This is the strut between a drone's hub and its landing skid, leaning 25° outwards. Heights run along the strut from a shoulder on the skid fitting.

Bottom: it stands on the shoulder, over a spigot 33.1 mm across and 32 mm long. On the inboard side the spigot has a 3 mm pin 6 mm up, standing out to 17.4 mm radius, and takes an M3 screw 14 mm up. A hand-tightened collar, 35.05 mm bore, sits from 3 to 19 mm and must be able to squeeze the strut on to the spigot.

Top: a split clamp of 35 mm bore grips it from 299.5 mm to the blind end at 333.5 mm. A 3 mm pin enters on the inboard side at 316.5 mm.

A hard landing pushes up with 750 N at the skid, 55 mm below the shoulder, and adds 55 N m fore and aft. Forty a year, used outdoors.

Both ends want a round 35 mm outside, and the spigot wants a bore just over 33.1 mm. Drawn tube of 35 × 0.8 mm gives both, with 0.3 mm of slack on the spigot.

Bending is worst at the mouth of the top clamp: 750 N × sin 25° × 354 mm = 112 N m sideways, and 125 N m with the fore-and-aft part. On 718 mm³ that is 174 MPa, so I use 7075-T6, which yields at about 460 MPa.

The tube is sawn to 333.5 mm, milled and anodised. A 2 mm slit runs 60 mm up from the bottom. Closing the slack takes 0.3 × π = 0.9 mm of it, and the length beyond the spigot lets the wall flex. The slit also weakens the tube in twist, which is to be tested.

The pin notch is 3.1 mm wide and its round end is centred 7 mm up, 1 mm past the pin, so the tube lands on the shoulder. Two 3.4 mm holes take the key screw and the upper pin.

CAD program (build123d, mm):

```python
"""Leg. It lies along x: x = 0 is the end that stands on the shoulder, x is the height up the strut, and -y is inboard."""

import math
from build123d import *

M3_CLEAR = 3.4
KEYWAY = 3.1
Z_ARM, HUB_GAP, PLATE = 414, 48, 2
Z_FLOOR = Z_ARM - HUB_GAP / 2
Z_LOWER = Z_FLOOR - PLATE
TUBE_WALL = 0.8
LEG_SPLAY = 25
LEG_D = 35
SLEEVE_D = 40
SLEEVE_DROP = 5  # how far the middle of the skid's round foam sleeves lies below the middle of the skid
Z_SKID = SLEEVE_D / 2 + SLEEVE_DROP
LEG_SPAN = (Z_LOWER - Z_SKID) / math.cos(math.radians(LEG_SPLAY))
LEG_TOP, TEE_NECK = -12, 55
LEG_L = LEG_SPAN + LEG_TOP - TEE_NECK
LEG_SLIT = (2, 60)  # width and length; long enough for the collar to close the leg on the spigot
BRACKET_PIN_Z = -29
TEE_PIN_Z = 6
TEE_KEY_Z = 14
UNDER = (Align.CENTER, Align.CENTER, Align.MAX)
FROM_Y = Rot(90, 0, 0)
LEG_PIN_X, LEG_NOTCH = LEG_L - LEG_TOP + BRACKET_PIN_Z, TEE_PIN_Z + 1
LEG_HOLES = [(TEE_KEY_Z, 0), (LEG_PIN_X, 0)]


def holes(face, points, d, depth):
    """Round holes that go down from the XY plane of the place `face`."""
    with Locations(face), Locations(*points):
        Cylinder(d / 2, depth, align=UNDER, mode=Mode.SUBTRACT)


def notch(face, x, end, width):
    """A slot through a tube's wall, from a round end at x out past the tube's end."""
    with BuildSketch(Plane(face)) as slot:
        with Locations((end, 0)):
            SlotCenterToCenter(2 * abs(x - end), width)
    extrude(slot.sketch, amount=-3 * TUBE_WALL, mode=Mode.SUBTRACT)


def tube(d, start, end, wall=TUBE_WALL):
    with BuildSketch(Plane.YZ.offset(start)) as section:
        Circle(d / 2)
        Circle(d / 2 - wall, mode=Mode.SUBTRACT)
    extrude(section.sketch, amount=end - start)


inboard = Pos(0, -LEG_D / 2, 0) * FROM_Y
with BuildPart() as leg:
    tube(LEG_D, 0, LEG_L)
    notch(Pos(0, 0, LEG_D / 2), LEG_SLIT[1] - LEG_SLIT[0] / 2, 0, LEG_SLIT[0])
    notch(inboard, LEG_NOTCH, 0, KEYWAY)
    holes(inboard, LEG_HOLES, M3_CLEAR, 3 * TUBE_WALL)

result = leg.part
```
